Bearing for the auger of a hand-cranked juicer. It sits in the removable rear cover, and the auger is supported nowhere else.

- Datum: z = 0 at the cover's front face, crank toward +z.
- Seat in the cover: 20.5 mm at z = 0, narrowing 0.6° a side to its end at z = 40.2. Two key slots, 4 wide and 26 across, run to z = 5.
- Journal: 15.94 mm, stainless, turning at hand speed.
- Auger's collar, 42.5 mm across, bears at z = -2.5 with 1,000 N toward the cover.
- Crank hub's front face at z = 41.5; it must not rub on the cover.
- The flight's last full crest, 132 mm ahead of the collar's face, may move 0.5 mm at most.
- Wet with acidic juice, food contact, no grease.
- Needed: 20,000 a year.

Without grease, stainless running on stainless would gall, so this is acetal. I have it injection moulded, with a gate at the flange's rim and a wall of about 2 mm that cools evenly.

The outside follows the seat's 0.6° taper, which also serves as draft, and is 0.1 mm larger for a press fit. Two keys, 3.4 mm wide and 25 mm across, stop it from turning if that fit relaxes.

The press fit would close a finished bore, so the bore is reamed to 16 mm after pressing in. The play is then 0.06 mm over a length of 43.2 mm, and the far crest moves 0.03 + 0.06 x 132 / 43.2 = 0.21 mm.

A flange 28 mm across and 2.5 mm thick takes the thrust at 1,000 / 415 = 2.4 MPa. The other end stands 0.5 mm out of the cover, so the crank's hub meets plastic, after 0.8 mm of float.

CAD program (CadQuery, mm):

```python
"""Bush."""

import math
import cadquery as cq

REAR_X = 33.5
REGISTER_L = 2.5
STOP_X = REAR_X - REGISTER_L  # the spigot bottoms here, metal on metal, which holds the cover square
GASKET_GAP = 3.2
COVER_X = REAR_X + GASKET_GAP
COVER_L = 32
SPIGOT_L = COVER_X - STOP_X
PILOT_L = 2.5
FRONT_L = SPIGOT_L + PILOT_L
BUSH_BORE, BUSH_SEAT, BUSH_DRAFT, BUSH_TIGHT, BUSH_PROUD = 16, 20.5, 0.6, 0.1, 0.5
BUSH_FLANGE_D, BUSH_FLANGE_T = 28, 2.5
KEYS = (3.4, 25, 4)
BUSH_L = FRONT_L + COVER_L + BUSH_PROUD


def seat_r(depth):
    """The bush's seat in the cover narrows with the bush's draft."""
    return BUSH_SEAT / 2 - depth * math.tan(math.radians(BUSH_DRAFT))


def bush_outside():
    chamfer = 0.3
    chamfer_z = BUSH_L - chamfer * math.cos(math.radians(BUSH_DRAFT))
    body = (
        cq.Workplane("XZ")
        .polyline(
            [
                (0, 0),
                (seat_r(0) + BUSH_TIGHT / 2, 0),
                (seat_r(chamfer_z) + BUSH_TIGHT / 2, chamfer_z),
                (seat_r(BUSH_L) + BUSH_TIGHT / 2 - chamfer, BUSH_L),
                (0, BUSH_L),
            ]
        )
        .close()
        .revolve(360, (0, 0), (0, 1))
    )
    flange = cq.Workplane("XY").circle(BUSH_FLANGE_D / 2).extrude(-BUSH_FLANGE_T)
    key_profile = cq.Sketch().rect(*KEYS[:2]).vertices().fillet(0.5).reset()
    keys = cq.Workplane("XY").placeSketch(key_profile).extrude(KEYS[2], taper=BUSH_DRAFT)
    return body.union(flange).union(keys)


result = bush_outside().faces("<Z").workplane().hole(BUSH_BORE)
```
